Please design the housing of a horizontal, belt-driven grinding spindle; we build 300 a year. Distances run rearward from its front face.

- A bearing cartridge slides in from the front until its 98 mm collar meets that face. It has a 74 mm pilot 24 long, then 72 mm lands at 24 to 35 and 131 to 144. O-rings 73 mm across sit at 30 and 137.5.
- An M8 cone-pointed screw locks it at 18.5, from the operator's side, 32 degrees above level.
- Two wicks at 49 and 69 dip into oil standing 30 below the axis.
- A 60 mm pulley sits at 188 to 215. Its belt pulls 200 N sideways, away from the operator, who must be shielded.
- The machine's slide takes a dovetail 110 wide at the sole, 16 high, flanks at 76 degrees, with the axis 70 above the sole.

Oil must be filled (M24 x 1.5), seen (M14 x 1.5) and drained (M8 x 1) in place. Two plates are pinned on.

The housing must be stiff, hold oil and shield a pulley, all in one piece. Sand-cast iron does this at 300 a year, with a core for the oil well that can be carried through the end bores.

The well runs from 35 to 128 inside 12 mm walls. That leaves a 35 mm front wall and a 22 mm rear wall to carry the cartridge. The bore is 74 for the first 25 mm and 72 beyond, so the 73 mm O-rings pass the lock screw's hole without touching it. Ramps at 30 degrees then squeeze them into the 72 mm bores.

Behind the block a 7 mm shroud continues its outline, closed towards the operator and open towards the belt. The dovetail is 222 mm long and runs under the shroud, so the belt's pull acts above the clamped length.

The sight glass is 48 mm from the axis, clear of the pulley's rim. The drain is at the well's floor. The filler boss slopes on top to leave the sand.

The model, in CadQuery:

```python
"""Body."""

from math import cos, degrees, radians, sin, tan
import cadquery as cq

DRAFT = 1
AXIS_H = 70
BLOCK_L, BLOCK_W, BLOCK_TOP, BLOCK_BOTTOM = 150, 131, 140, 5
CROWN_R, UPPER_R, LOWER_R, EDGE_R = 140, 42, 54, 12
BODY_L, SHROUD_WALL, SHROUD_R = 239, 7, 6
LIP_Y, LIP_BLEND, LIP_CORNER, LIP_R = 15, 28, 4, 2.5
BASE_FRONT, BASE_W, BASE_H, FLANK, LEDGE, CREASE_R = -17, 110, 16, 76, 3, 2  # the maker's dovetail for the grinder's slide; flank and ledge in degrees
WELL_FRONT, WELL_REAR, WELL_WALL, WELL_R, OIL_LEVEL = -35, -128, 12, 8, 40  # oil well
BORE, MOUTH, MOUTH_L = 72, 74, 25  # H7; the wider mouth lets the O-rings pass the lock screw's hole untouched
LEAD_IN, CAST_LEAD_IN, LEAD_ANGLE = 1, 2, 30  # ramps for the O-rings
SIGHT_Y = 37
SIGHT_THREAD = 14
SIGHT_SEAT_D = 20
SIGHT_SINK = 1.5
DRAIN_Z = 21.5
DRAIN_D = 8
PORT_TILT = 32  # filler and lock screw point at the axis from this far above level
FILLER_X, FILLER_SEAT = -101, 77.5
FILLER_THREAD, FILLER_MOUTH = 24, 25.5
BOSS_D, BOSS_FOOT_D, BOSS_L, BOSS_LEAN, BOSS_R = 37, 50, 16, 5, 3
LOCK_X = -18.5
LOCK_D = 8
LOCK_SINK_D = 15
LOCK_THREAD_TOP, LOCK_SINK, LOCK_CLEAR_D = 54, 68, 9  # from the axis; the point bears, the head stays free
PLATE_X = -76
PLATE_T = 2
PLATE_SCREWS_L = 89
PLATE_SCREWS_W = 47
PLATE_R = CROWN_R + PLATE_T
NAME_X = -86
NAME_Z = 73.5
NAME_SCREWS = 94
PIN_HOLE_D = 1.7
PIN_HOLE_L = 6.5
REAR_WALL = BLOCK_L + WELL_REAR + WELL_R


def port(x, radius):
    """A workplane on the operator's side whose z points away from the spindle axis."""
    tilt = radians(PORT_TILT)
    origin = (x, radius * cos(tilt), AXIS_H + radius * sin(tilt))
    return cq.Workplane(cq.Plane(origin=origin, xDir=(1, 0, 0), normal=(0, cos(tilt), sin(tilt))))


def plate_screws():
    """The four drive screws of the instruction plate, about the crown's centre."""
    row = (
        cq.Workplane("XY", origin=(PLATE_X, 0, BLOCK_TOP))
        .rarray(PLATE_SCREWS_L, 1, 2, 1)
        .circle(PIN_HOLE_D / 2)
        .extrude(-PIN_HOLE_L)
    )
    centre = BLOCK_TOP - CROWN_R
    angle = degrees(PLATE_SCREWS_W / 2 / PLATE_R)
    return [row.rotate((0, 0, centre), (1, 0, centre), side * angle) for side in (-1, 1)]


def block_section(x, inset=0):
    """The block's outline across the axis at x: flat sides, crowned top and bottom, round corners."""
    section = (
        cq.Sketch()
        .push([(0, AXIS_H)])
        .rect(BLOCK_W - 2 * inset, 2 * BLOCK_TOP)
        .reset()
        .push([(0, BLOCK_TOP - CROWN_R)])
        .circle(CROWN_R - inset, mode="i")
        .reset()
        .push([(0, BLOCK_BOTTOM + CROWN_R)])
        .circle(CROWN_R - inset, mode="i")
        .reset()
        .vertices(">Y")
        .fillet(UPPER_R - inset)
        .reset()
        .vertices("<Y")
        .fillet(LOWER_R - inset)
        .reset()
    )
    return cq.Workplane("YZ", origin=(x, 0, 0)).placeSketch(section)


def block(front, rear, inset, edge):
    """A length of that outline with rounded ends."""
    return block_section(front, inset).extrude(rear - front).faces("|X").edges().fillet(edge)


def pulley_room():
    """The hollow behind the block."""
    return block(1 - BLOCK_L, -BODY_L - EDGE_R, SHROUD_WALL, SHROUD_R)


def rear_end():
    """The space behind the plane in which shroud and base end."""
    draft = radians(DRAFT)
    plane = cq.Plane(origin=(-BODY_L, 0, 0), xDir=(0, 1, 0), normal=(-cos(draft), 0, sin(draft)))
    return cq.Workplane(plane).rect(2 * BODY_L, 2 * BODY_L).extrude(BODY_L)


def shroud():
    """The pulley shroud, open to the belt's side."""
    opening = (
        cq.Sketch()
        .push([(LIP_BLEND / 2 - BLOCK_L - BODY_L / 2, LIP_Y - BLOCK_W / 2)])
        .rect(BODY_L, BLOCK_W)
        .reset()
        .vertices(">X and >Y")
        .fillet(LIP_BLEND)
        .reset()
    )
    wall = (
        block_section(EDGE_R - BLOCK_L)
        .extrude(-BODY_L)
        .cut(pulley_room())
        .cut(cq.Workplane("XY").placeSketch(opening).extrude(BLOCK_TOP))
        .cut(rear_end())
    )
    wall = wall.faces("<X").edges("<Y").fillet(LIP_CORNER)
    return (
        wall.faces("%PLANE")
        .faces("<X")
        .edges()
        .filter(lambda e: e.Center().y > BLOCK_W / 3)
        .fillet(LIP_R)
    )


def dovetail():
    flank_top = BASE_W / 2 - BASE_H / tan(radians(FLANK))
    ridge = BASE_H + flank_top * tan(radians(LEDGE))
    # Seen from above, the front is drafted to both sides
    shoulder = BASE_FRONT - BASE_W * tan(radians(DRAFT))
    plan = (
        cq.Workplane("XY")
        .polyline([
            (BASE_FRONT, 0),
            (shoulder, BASE_W),
            (-2 * BODY_L, BASE_W),
            (-2 * BODY_L, -BASE_W),
            (shoulder, -BASE_W),
        ])
        .close()
        .extrude(BASE_W, both=True)
    )
    return (
        cq.Workplane("YZ")
        .polyline([(-BASE_W / 2, 0), (BASE_W / 2, 0), (flank_top, BASE_H), (0, ridge), (-flank_top, BASE_H)])
        .close()
        .extrude(-BODY_L - EDGE_R)
        .intersect(plan)
        .cut(rear_end())
        .cut(pulley_room())
    )


def body_casting():
    """The body before it is bored and drilled."""
    # Filler boss, sloped on top to leave the sand
    boss = (
        port(FILLER_X, FILLER_SEAT)
        .circle(BOSS_D / 2)
        .workplane(offset=-BOSS_L)
        .center(0, -BOSS_LEAN)
        .circle(BOSS_FOOT_D / 2)
        .loft(ruled=True)
    )
    body = block(0, -BLOCK_L, 0, EDGE_R).union(boss)
    boss_foot = (FILLER_X, BLOCK_W / 2, AXIS_H + BOSS_D / 2)
    body = body.edges(cq.selectors.NearestToPointSelector(boss_foot)).fillet(BOSS_R)
    body = body.union(dovetail()).union(shroud())
    # Fillets between base and block, then the oil well
    sides = (
        body.edges("|X")
        .filter(lambda e: BASE_H + 0.1 < e.Center().z < BASE_H + 1)
        .sort(lambda e: e.Length())[-2:]
    )
    front = body.edges("%ELLIPSE").filter(lambda e: BASE_FRONT - 1 < e.Center().x < BASE_FRONT)
    body = body.newObject(sides.vals() + front.vals()).fillet(CREASE_R)
    return body.cut(block(WELL_FRONT, WELL_REAR, WELL_WALL, WELL_R))


body = body_casting()

# Mouth, front wall and rear wall, each with its ramp
for x, d, lead in ((0, MOUTH, LEAD_IN), (-MOUTH_L, BORE, LEAD_IN), (WELL_REAR, BORE, CAST_LEAD_IN)):
    bore = (
        cq.Workplane("XY", origin=(x, 0, AXIS_H))
        .polyline([
            (0, 0),
            (0, d / 2 + lead),
            (-lead / tan(radians(LEAD_ANGLE)), d / 2),
            (-MOUTH_L, d / 2),
            (-MOUTH_L, 0),
        ])
        .close()
        .revolve(360, (0, 0, 0), (1, 0, 0))
    )
    body = body.cut(bore)

# Sight glass, drain, filler, lock screw, drive screws
sight = (SIGHT_SINK - BLOCK_L, SIGHT_Y, OIL_LEVEL)
body = body.cut(cq.Workplane("YZ", origin=sight).circle(SIGHT_THREAD / 2).extrude(REAR_WALL))
body = body.cut(cq.Workplane("YZ", origin=sight).circle(SIGHT_SEAT_D / 2).extrude(-SHROUD_R))
body = body.cut(cq.Workplane("YZ", origin=(-BLOCK_L, 0, DRAIN_Z)).circle(DRAIN_D / 2).extrude(REAR_WALL))
body = body.copyWorkplane(port(FILLER_X, FILLER_SEAT)).cskHole(
    FILLER_THREAD, FILLER_MOUTH, 90, depth=FILLER_SEAT - BORE / 2
)
for d, floor in ((LOCK_SINK_D, LOCK_SINK), (LOCK_CLEAR_D, LOCK_THREAD_TOP), (LOCK_D, 0)):
    body = body.cut(port(LOCK_X, floor).circle(d / 2).extrude(FILLER_SEAT))
for screws in plate_screws():
    body = body.cut(screws)
name_screws = (
    cq.Workplane("XZ", origin=(NAME_X, BLOCK_W / 2, NAME_Z))
    .rarray(NAME_SCREWS, 1, 2, 1)
    .circle(PIN_HOLE_D / 2)
    .extrude(PIN_HOLE_L)
)
body = body.cut(name_screws)

result = body
```
